- Holds the cooling fan of a lobby robot in front of the vent slots in its back.
- Datum: the centre line of a 25 mm square cross tube, and the tube's top face.
- The tube offers two M6 bolt holes, 28 mm each side of the robot's middle.
- The fan's mounting face is upright, 119 behind the tube's centre line. Its centre is 53 below the tube's top.
- Fan: 80 × 80 × 25 mm, 74 g, 76 mm air opening, four M4 screws at 71.5 pitch. It is fitted from behind; the far side cannot be reached with a spanner once the bracket is in.
- Warm indoor air, light vibration.
- One per robot, 120 a year.

A 74 g fan needs little strength, so one bent strip of 2 mm 5052 aluminium is enough. It is laser-cut and tumbled to take off the edges.

The top leg lies on the tube, with two 6.6 mm holes for the M6 bolts, and reaches back to the fan's plane. There it bends down once. The strip is 90 mm wide, 5 mm more than the fan on each side. Its lower edge also ends 5 mm below the fan, which leaves 6.5 mm of metal beside each screw hole.

A 76 mm hole matches the fan's opening, so the sheet does not choke the air. The four 5.4 mm holes take M4 clinch nuts. The fan's screws then go in from behind with one tool, and nothing has to be held on the far side.

CAD program (FreeCAD, mm):

```python
"""Fan bracket.

x runs across from the robot's middle, y backward, z up from the floor.
The tube's centre line is at y = 102.8, its top face at z = 1045.
"""

import math
import FreeCAD as App
import Part
from FreeCAD import Vector

LEAN = 10
NECK_Z = 1200  # height where a plane that leans forward by LEAN degrees passes y = 0; the tube's posts stand behind it
SIDES = (1, -1)  # the robot's left, right


def sin(a):
    return math.sin(math.radians(a))


def cos(a):
    return math.cos(math.radians(a))


PLATE, SHEET, BEND = 4, 2, 1.5  # plate, sheet, inside bend radius in thicknesses
CLEAR = {2: 2.4, 3: 3.4, 4: 4.5, 5: 5.5, 6: 6.6, 8: 9}
CLINCH = {4: (5.4, 7.9, 2), 5: (6.4, 8.7, 2), 6: (8.7, 11, 4)}  # shank, body, height
CHASSIS_Z = 30
DECK_Z = CHASSIS_Z + PLATE
TUBE = 25
RAIL_Z = DECK_Z + PLATE
BEAM_Z = 1020
BEAM_TOP = BEAM_Z + TUBE
POST_W = -70
REAR_POST = tuple(((NECK_Z - z) * sin(LEAN) - POST_W) / cos(LEAN) for z in (RAIL_Z, BEAM_Z))  # y of the posts under the tube, at their foot and at their top; the second is the tube's centre line
FAN_Y, FAN_Z, FAN_PITCH, FAN_BOLT_X = 222, 992, 71.5, 28


def square(pitch, centre=(0, 0)):
    return [(centre[0] + i * pitch / 2, centre[1] + j * pitch / 2) for i in SIDES for j in SIDES]


def bent(front, foot, width):
    """The bent sheet: flat on the tube from y = front, then down behind it to z = foot."""
    inner = BEND * SHEET
    outer = inner + SHEET
    y, z = FAN_Y - outer, BEAM_TOP - inner  # the bend's axis

    def at(py, pz):
        return Vector(-width / 2, py, pz)

    def bend(r):
        return Part.Arc(at(y, z + r), at(y + r * sin(45), z + r * cos(45)), at(y + r, z)).toShape()

    section = Part.Wire([
        Part.makeLine(at(front, BEAM_TOP), at(y, BEAM_TOP)),
        bend(inner),
        Part.makeLine(at(y + inner, z), at(y + inner, foot)),
        Part.makeLine(at(y + inner, foot), at(FAN_Y, foot)),
        Part.makeLine(at(FAN_Y, foot), at(FAN_Y, z)),
        bend(outer),
        Part.makeLine(at(y, z + outer), at(front, z + outer)),
        Part.makeLine(at(front, z + outer), at(front, BEAM_TOP)),
    ])
    return Part.Face(section).extrude(Vector(width, 0, 0))


def fan_hole(d, x, z):
    """A cylinder along y, through the wall that carries the fan."""
    return Part.makeCylinder(d / 2, 6, Vector(x, FAN_Y - 5, z), Vector(0, 1, 0))


bracket = bent(REAR_POST[1] - 14, FAN_Z - 45, 90)
holes = [Part.makeCylinder(CLEAR[6] / 2, SHEET + 2, Vector(s * FAN_BOLT_X, REAR_POST[1], BEAM_TOP - 1)) for s in SIDES]
holes.append(fan_hole(76, 0, FAN_Z))
holes += [fan_hole(CLINCH[4][0], x, z) for x, z in square(FAN_PITCH, (0, FAN_Z))]

result = bracket.cut(holes)
Part.show(result)
```
